Inside a resin-cast 24 kV current transformer, a 32 mm copper rod runs through the ring core, and at each end of the rod this part brings the current out to the transformer's head. The rod's axis lies 145 mm below the head face, on which an 80 × 10 mm copper bar is bolted through two 13.5 mm holes 40 mm apart, with bolts that reach 22 mm in; the earthed winding begins 30 mm from the terminal's middle plane, measured along the rod, and the resin between them must hold the full voltage. It carries 1,250 A continuously and 25 kA for 4 s, and 3,600 are needed a year.

The terminal has to be thick enough for bolts yet stay away from the winding. A copper bar of 65 × 25 mm does both: it leaves 6.5 mm of copper round each M12 thread, and 30 − 12.5 = 17.5 mm of resin to the winding.

The current is then no difficulty: 1,250 / (65 × 25) is below 0.8 A/mm² in the plain section, half of what the rod carries.

The bar is 170 mm long. A 32.1 mm cross bore, 145 mm from the head face, takes the rod with a narrow gap for brazing, because a joint buried in resin can never be retightened. The head face is milled flat for the outer bar, and its two threads are 26 mm deep for bolts that enter 22 mm. The long edges are rounded to 4 mm, since sharp ones would concentrate the electric field in the resin. The rim of the buried lower end is rounded to 4 mm too: it lies in the same resin less than 20 mm from the winding, and left sharp it would be the weak spot that the long edges no longer are.

The part in build123d (millimetres):

```python
"""Transformer terminal."""

from build123d import *

BAR_ACROSS = 20
CT_H = 280
CT_AXIS = 135
CT_ROD_D = 32
CT_LEG = (65, 25)
CT_LEG_L = 170
CT_LEG_EDGE = 4


def grid(us, vs):
    return [(u, v) for u in us for v in vs]


def both(size):
    return (-size, size)


CUT = Mode.SUBTRACT
WAYS = {"+x": (1, 0, 0), "-x": (-1, 0, 0), "+y": (0, 1, 0), "-y": (0, -1, 0), "+z": (0, 0, 1), "-z": (0, 0, -1)}


def across(axis, at):
    """The sketch plane square to an axis. Its two coordinates are the other axes, in the order x, y, z."""
    return {"x": Plane.YZ.offset(at), "y": Plane.XZ.offset(-at), "z": Plane.XY.offset(at)}[axis]


def outline(*corners):
    """A face through corners (u, v), or (u, v, radius) where they are rounded."""
    with BuildSketch() as face:
        with BuildLine():
            Polyline(*[corner[:2] for corner in corners], close=True)
        make_face()
        for u, v, radius in (corner for corner in corners if len(corner) == 3 and corner[2]):
            fillet(face.vertices().sort_by_distance((u, v, 0))[0], radius)
    return face.sketch


def rect(us, vs, radius=0):
    return outline((us[0], vs[0], radius), (us[1], vs[0], radius), (us[1], vs[1], radius), (us[0], vs[1], radius))


def centred(size, centre=(0, 0), radius=0, grow=0):
    return rect(*[(c - s / 2 - grow, c + s / 2 + grow) for c, s in zip(centre, size)], radius)


def discs(diameter, *centres):
    with BuildSketch() as face:
        with Locations(*(centres or [(0, 0)])):
            Circle(diameter / 2)
    return face.sketch


def prism(sketch, axis, start, end, mode=Mode.ADD):
    """Extrudes a sketch along an axis, from start to end."""
    extrude(across(axis, min(start, end)) * sketch, amount=abs(end - start), dir=WAYS["+" + axis], mode=mode)


def transformer_post(y, top, mode=Mode.ADD):
    """A primary terminal: a flat bar that reaches down to the rod. Only the rim of its head face is sharp."""
    with BuildPart(mode=Mode.PRIVATE) as post:
        prism(centred(CT_LEG, (0, y)), "z", top - CT_LEG_L, top)
        fillet(post.edges().sort_by(Axis.Z)[:-4], CT_LEG_EDGE)  # all but the head's four edges
    add(post.part, mode=mode)


with BuildPart() as terminal:
    transformer_post(0, 0)
    prism(discs(CT_ROD_D + 0.1, (0, CT_AXIS - CT_H)), "y", *both(CT_LEG[1]), CUT)
    prism(discs(12, *grid(both(BAR_ACROSS), [0])), "z", -26, 0, CUT)

result = terminal.part
```
